A tracked vehicle's belt sags on its way back unless a pair of rollers carries it. This part holds the rollers up. It stands on top of a steel box beam 20.6 mm wide, with corners rounded to 2 mm, which has a 5 mm drain hole in its top wall under the post's centre. The beam is the upper of two box tubes, welded one on the other. Two steel bosses cross it, 98 mm in front of the post's centre and 98 mm behind, and rise 14 mm above its floor.

Measured from the beam's top, the roller axis lies 41.9 mm up and runs crosswise. It is a steel boss 15.9 in diameter that passes through the post and stays in it for good. The rollers' tyres start 25 mm to each side of the middle, and the belt runs 79 mm above the beam, with lugs that hang down to 71.

Take the whole 1.16 kg belt at 10 g, 114 N, in any direction. Mud and water reach the part. Yearly need: 200.

The load is small. Sideways, 114 N at the belt's height of 79 mm is 9 N m at the foot, which gives only about 8 MPa in the section chosen. Welding and access decide the shape.

A length of S235 box tube, 20.6 × 31.75 with a 2 mm wall, does the job with one saw cut at each end and one drilled hole. Its width matches the beam, so the side walls stand over the beam's rounded corners. That leaves a groove along each side, 2 mm open at the outside, which the weld must fill. The front and rear walls stand on the flat and take plain fillets.

The crosswise hole is 16 mm for the 15.9 mm boss and goes through both walls, so the boss is held at two places. It leaves 7.9 mm of wall to each side. At 57 mm the post has 7 mm of wall above the hole, room for the weld, and stays 14 mm below the belt's lugs.

The top is left open. Water that falls in runs through the drain hole into the beam, but not freely out of it: the two bosses dam it up to 14 mm deep, and only gaps of 0.1 mm round them lead on. Before the post is welded on, the 5 mm hole must be drilled on down through the beam's floor and the tube beneath.

CAD program (OpenSCAD, mm):

```openscad
/* Roller post, drawn lying down: x = 0 is its foot on the beam's top, +x points up, and y runs crosswise. */

$fn = 96;

BELT_T = 5;
CLEATS = 56;
CLEAT_H = 7;
HOLE_PITCH = 15;
TEETH = 33;
PITCH_R = TEETH * HOLE_PITCH / (2 * PI);
ROOT_R = PITCH_R - BELT_T / 2;
RUN_Z = CLEAT_H + BELT_T;
AXLE_Z = RUN_Z + ROOT_R;
WHEEL_D = 75;
WHEEL_Z = RUN_Z + WHEEL_D / 2;
SINGLE_X = -509;
SINGLE_Z = WHEEL_Z + 10;
ROLLER_X = -270;
IDLER_D = 120;
IDLER_Z = 145;
PIVOTS_X = [-368, -172];
BOGIE_HALF = 46;
BEAM_W = 20.637;
BEAM_H = 28.575;
BEAM_Z = 46;
TUBE_R = 2;
BEAM_TOP = BEAM_Z + 2 * BEAM_H;
SLIDE_H = 31.75;
SLIDE_WALL = 2;
POST_H = 57;
AXLE_BOSS_HOLE = 16;
EPS = 0.01;

function polar(r, angle, at = [0, 0]) = [at[0] + r * cos(angle), at[1] + r * sin(angle)];

function dist(a, b) = norm([b[0] - a[0], b[1] - a[1]]);

function sum(v) = v * [for (i = v) 1];

// Straights of a band laid anticlockwise round circles [x, y, r]: start, end and the angle of the outward normal.
function wrap(circles) = [
    for (i = [0 : len(circles) - 1])
        let (
            a = circles[i],
            b = circles[(i + 1) % len(circles)],
            normal = atan2(b[1] - a[1], b[0] - a[0]) - acos((a[2] - b[2]) / dist(a, b))
        )
        [polar(a[2], normal, a), polar(b[2], normal, b), normal]
];

// The circles that the belt's middle line runs round.
function track_wheels(idler_x) =
    let (r = BELT_T / 2)
    [
        [0, AXLE_Z, ROOT_R + r],
        [idler_x, IDLER_Z, IDLER_D / 2 + r],
        [SINGLE_X, SINGLE_Z, WHEEL_D / 2 + r],
        [PIVOTS_X[0] - BOGIE_HALF, WHEEL_Z, WHEEL_D / 2 + r]
    ];

// Length of each arc and the straight after it.
function track_legs(idler_x) =
    let (circles = track_wheels(idler_x), runs = wrap(circles), n = len(runs))
    [
        for (i = [0 : n - 1])
            let (
                a = runs[(i + n - 1) % n],
                b = runs[i],
                turn = ((b[2] - a[2]) % 360 + 360) % 360
            )
            turn * PI / 180 * circles[i][2] + dist(b[0], b[1])
    ];

// The tensioner pushes the idler out until the belt is taut.
function taut_idler(x = SINGLE_X - IDLER_D, steps = 12) =
    steps == 0 ? x
    : taut_idler(x + (sum(track_legs(x)) - 2 * CLEATS * HOLE_PITCH) / 2, steps - 1);

IDLER_X = taut_idler();
TOP_RUN = wrap(track_wheels(IDLER_X))[0];
ROLLER_Z = TOP_RUN[0][1]
    + ((TOP_RUN[0][0] - ROLLER_X) * cos(TOP_RUN[2]) - (WHEEL_D + BELT_T) / 2) / sin(TOP_RUN[2]);

// Box tube along x from its origin.
module box_tube(width, height, wall, length) {
    rotate([90, 0, 90])
        linear_extrude(height = length)
            difference() {
                offset(r = TUBE_R)
                    square([width - 2 * TUBE_R, height - 2 * TUBE_R], center = true);
                square([width - 2 * wall, height - 2 * wall], center = true);
            }
}

// Diameter, x and z of each hole.
POST_HOLES = [[AXLE_BOSS_HOLE, ROLLER_Z - BEAM_TOP, 0]];

module cross_holes(holes) {
    for (hole = holes)
        translate([hole[1], 0, hole[2]])
            rotate([90, 0, 0])
                cylinder(d = hole[0], h = BEAM_W + 2 * EPS, center = true);
}

module post() {
    difference() {
        box_tube(BEAM_W, SLIDE_H, SLIDE_WALL, POST_H);
        cross_holes(POST_HOLES);
    }
}

post();
```
